A small servo motor in a robot's elbow drives a belt and must be moved slightly to tension it. This part holds the motor on a bulkhead. Datum: driven pulley's axis on the bulkhead's front face.

- Motor: axis 30.3 mm above the datum, 40 mm square flange behind this part, 30 mm pilot, four M4 screws on a 46 mm circle at 45°.
- Bulkhead: 6.5 mm holes 16.3 mm above the datum and 27.5 mm to each side, for M4 screws. Keys reach them only from behind.
- Room: a bore of 82 mm round the datum; above it, a window 44 mm wide, open to 53 mm above the datum.
- The motor's pulley starts 6.8 mm in front of the bulkhead.
- Belt pull: 0.96 Nm at 8.6 mm radius.
- 300 a year.

Screws that can only be turned from behind need their threads in this plate. It then slides together with its screws, and the bulkhead's 6.5 mm holes give 1.25 mm of travel each way.

It is laser cut from 4.76 mm sheet, 6061-T6, which leaves 2 mm to the pulley. The pilot hole is bored to 30 mm, and the six M4 threads go right through.

A 41 mm square carries the motor and fits the 44 mm window. The clamp screws need more width, so a crossbar 66 mm long and 12 high crosses it 14 mm below the motor's axis. There the round bore is wide enough for it. Rounds of 3.5 mm join bar and square.

The belt pulls with 0.96 / 0.0086 = 112 N. Two M4 screws at 3 kN hold about 2 × 3,000 × 0.15 = 900 N by friction, so the tension stays set.

CAD program (build123d, mm):

```python
"""Elbow motor plate. Its screws slide with it in the bulkhead's wide holes, and are reached from behind.
The origin is the motor's axis on the bulkhead's front face, 30.3 mm above the brief's datum; X points up, and Z forward to the pulley."""

import math
from typing import NamedTuple
from build123d import *

DRAFT = 1.1  # on castings and mouldings
LEAD_IN = 0.5
PITCH = {3: 0.5, 4: 0.7, 5: 0.8, 6: 1.0}
X, Y, Z = Vector(1, 0, 0), Vector(0, 1, 0), Vector(0, 0, 1)


class Motor(NamedTuple):
    """AC servo motor with brake and encoder; its face is z = 0, and its shaft, ordered short and with a flat, points to +z."""
    watts: int
    torque: float
    square: float
    length: float
    pilot: float
    circle: float
    screw: int
    shaft: float
    shaft_length: float
    grams: int
    rear_socket: bool = False


MOTOR_400 = Motor(400, 1.27, 60, 114, 50, 70, 5, 14, 22, 1600)
MOTOR_100 = Motor(100, 0.32, 40, 96, 30, 46, 4, 8, 18, 620, rear_socket=True)
LARGE_PLATE_T, LARGE_PLATE_R, LARGE_SLOTS = 6.35, 40.5, ((0, 35.5), (0, -35.5), (-38, 0))
SMALL_PLATE_T, SMALL_PLATE_W, SMALL_SLOTS = 4.76, 41, ((-14, 27.5), (-14, -27.5))
TENSION_TRAVEL = 3


class Holes(NamedTuple):
    """A row of like holes. way points out of the metal; seat is a counterbore (d, depth), sink a countersink's diameter."""
    way: Vector
    points: list
    d: float
    depth: float
    kind: str = "drill"
    through: bool = False
    seat: tuple = (0, 0)
    sink: float = 0
    moulded: bool = False

    @property
    def drill_d(self):
        return round(self.d - {"tap": PITCH.get(self.d), "ream": 0.2, "drill": 0}[self.kind], 1)

    @property
    def drill_depth(self):
        return self.depth + (0 if self.through else {"tap": 3 * PITCH.get(self.d, 0), "ream": 1, "drill": 0}[self.kind])

    def places(self, below=None):
        """Where the screws bear, or a depth below the mouth."""
        drop = self.seat[1] if below is None else below
        return [Plane(Vector(p) - self.way * drop, z_dir=self.way).location for p in self.points]


class Bore(NamedTuple):
    """A stepped bore: (d, depth from the mouth, is it a fit) for each step. The mouth has a lead-in."""
    way: Vector
    at: Vector
    steps: list


def tapped(way, points, d, depth, through=False):
    return Holes(way, points, d, depth, "tap", through)


def polar(r, angle):
    return Vector(r, 0).rotate(Axis.Z, angle)


def bolt_circle(d, count, at, way=Z, start=0):
    plane = Plane(at, x_dir=Y if abs(way.X) else X, z_dir=X if abs(way.X) else Z)
    return [plane.from_local_coords(polar(d / 2, start + 360 * k / count)) for k in range(count)]


def bevelled(points):
    """A turned section (r, z); a third number chamfers that corner."""
    out = []
    for before, p, after in zip(points[-1:] + points[:-1], points, points[1:] + points[:1]):
        here = Vector(*p[:2])
        out += [here + (Vector(*q[:2]) - here).normalized() * p[2] for q in (before, after)] if len(p) > 2 else [here]
    return [(p.X, p.Y) for p in out]


def section(points, plane=Plane.XZ):
    with BuildSketch(plane) as sketch:
        with BuildLine():
            Polyline(*bevelled(list(points)), close=True)
        make_face()
    return sketch.sketch


def turned(points, place=Location()):
    with BuildPart() as part:
        revolve(section(points), Axis.Z)
    return part.part.moved(place)


def hole_shape(h):
    r, core, draft = h.d / 2, h.drill_d / 2, h.moulded * taper(h.seat[1] or h.depth / 2)
    if h.sink:
        mouth = [(h.sink / 2, 1), (h.sink / 2, 0), (r, r - h.sink / 2)]
    elif h.seat[0]:
        mouth = [(h.seat[0] / 2 + draft, 0), (h.seat[0] / 2, -h.seat[1]), (r, -h.seat[1])]
    else:
        mouth = [(r + draft, 0)]
    pilot = [(core, -h.depth), (core, -h.drill_depth)] if h.drill_depth > h.depth else []
    return turned([(0, mouth[0][1]), *mouth, (r, -h.depth), *pilot, (0, -h.drill_depth - (0 if h.through else 0.6 * core))])


def bore_shape(b):
    tops = [0] + [depth for _, depth, _ in b.steps]
    wall = [p for (d, depth, _), top in zip(b.steps, tops) for p in ((d / 2, -top), (d / 2, -depth))]
    return turned([(0, 0), (wall[0][0] + LEAD_IN, 0), (wall[0][0], -LEAD_IN), *wall[1:], (0, -tops[-1])])


def machine(features):
    """Cuts bores and rows of holes into the part that is being built."""
    for f in features.values():
        shape, points = (bore_shape(f), [f.at]) if isinstance(f, Bore) else (hole_shape(f), f.points)
        add([shape.moved(Plane(p, z_dir=f.way).location) for p in points], mode=Mode.SUBTRACT)


def taper(depth):
    return depth * math.tan(math.radians(DRAFT))


def motor_holes(m, z=0):
    return bolt_circle(m.circle, 4, Z * z, start=45)


def plate_outline(large):
    with BuildSketch() as outline:
        if large:
            Circle(LARGE_PLATE_R)
            with Locations(LARGE_SLOTS[2]):
                SlotCenterToCenter(TENSION_TRAVEL, 13)
        else:
            RectangleRounded(SMALL_PLATE_W, SMALL_PLATE_W, 3)
            with Locations((SMALL_SLOTS[0][0], 0)):
                RectangleRounded(12, 2 * SMALL_SLOTS[0][1] + 11, 5)
    return outline.sketch


def plate_features(large):
    m, t = (MOTOR_400, LARGE_PLATE_T) if large else (MOTOR_100, SMALL_PLATE_T)
    return {"pilot": Bore(-Z, Vector(), [(m.pilot, t, True)]), "motor": tapped(-Z, motor_holes(m), m.screw, t, True)}


ELBOW_PLATE_THREADS = tapped(-Z, [Vector(*p) for p in SMALL_SLOTS], 4, SMALL_PLATE_T, True)


def plate_blank(large):
    with BuildSketch() as blank:
        add(plate_outline(large))
        if large:
            fillet([v for v in blank.vertices() if v.X < 0 and abs(Vector(v).length - LARGE_PLATE_R) < 1e-4], 3.5)
        else:
            fillet([v for v in blank.vertices() if abs(abs(v.Y) - SMALL_PLATE_W / 2) < 1e-4 and abs(v.X - SMALL_SLOTS[0][0] - 6) < 1e-4], 3.5)
    return blank.sketch


with BuildPart() as plate:
    extrude(plate_blank(False), SMALL_PLATE_T)
    machine(plate_features(False) | {"clamp": ELBOW_PLATE_THREADS})

result = plate.part
```
